Two outdoor air-conditioning units hang on the end walls of our cabin, each on a pair of brackets that stand straight out from the wall. Design the bracket; 600 a year.

Distances are from the wall's outside face. Two flat cross rails, 40 mm wide and 20 thick, lie on top of the pair, centred 97 and 417 mm out. At each crossing an M8 bolt comes down through unit and rail, and reaches 9 mm below the rail. There is no room to hold a nut underneath.

The bracket meets the cabin at its base beam, whose flat face runs from 7.5 to 152.5 mm above the foundation. The rails' undersides are 120 mm above the foundation at one end of the cabin and 145 at the other.

The unit weighs 26 kg and both rails 8.5 kg. Snow of 2 kN/m² on the unit's lid, 706 x 290 mm, adds 410 N. Rain, dust and the fan's vibration never stop.

Weight and snow make 34.5 x 9.81 + 410 = 748 N, or 374 N on each bracket if evenly shared, centred 257 mm from the wall. The bracket is a plain cantilever of S235 angle, 50 x 50 x 8 mm, sawn to 450 mm and welded to the beam by its end. At the wall it sees 374 x 257 / 4790 = 20 MPa, or some 26 because an angle also bends sideways, which leaves plenty for vibration and rough transport.

The level leg is on top and seats the rails; the other hangs down and gives the depth. Hanging 50 mm, it stays on the flat of the beam at both heights, so one part serves both ends of the cabin.

The bolts set the thickness. Two M8 threads are tapped straight into the top leg, 97 and 417 mm out, and 8 mm gives them a full diameter of engagement without nuts. The arm runs 13 mm past the outer rail. It is painted with its threads masked.

CAD program (CadQuery, mm):

```python
"""Condenser arm."""

import cadquery as cq

AC_Y = -257
AC_FEET = (230, 160)
AC_ARM = 50
AC_ARM_T = 8
AC_ARM_L = 450
SIDES = (-1, 1)


def angle_section(leg, wall):
    """An equal angle with its heel at the origin and its legs toward +u and -v."""
    return [(0, 0), (0, -leg), (wall, -leg), (wall, -wall), (leg, -wall), (leg, 0)]


result = (
    cq.Workplane("XZ")
    .polyline(angle_section(AC_ARM, AC_ARM_T))
    .close()
    .extrude(AC_ARM_L)
    .copyWorkplane(cq.Workplane("XY"))
    .pushPoints([(AC_ARM / 2, AC_Y + s * AC_FEET[1]) for s in SIDES])
    .hole(8, AC_ARM_T)  # M8
)
```
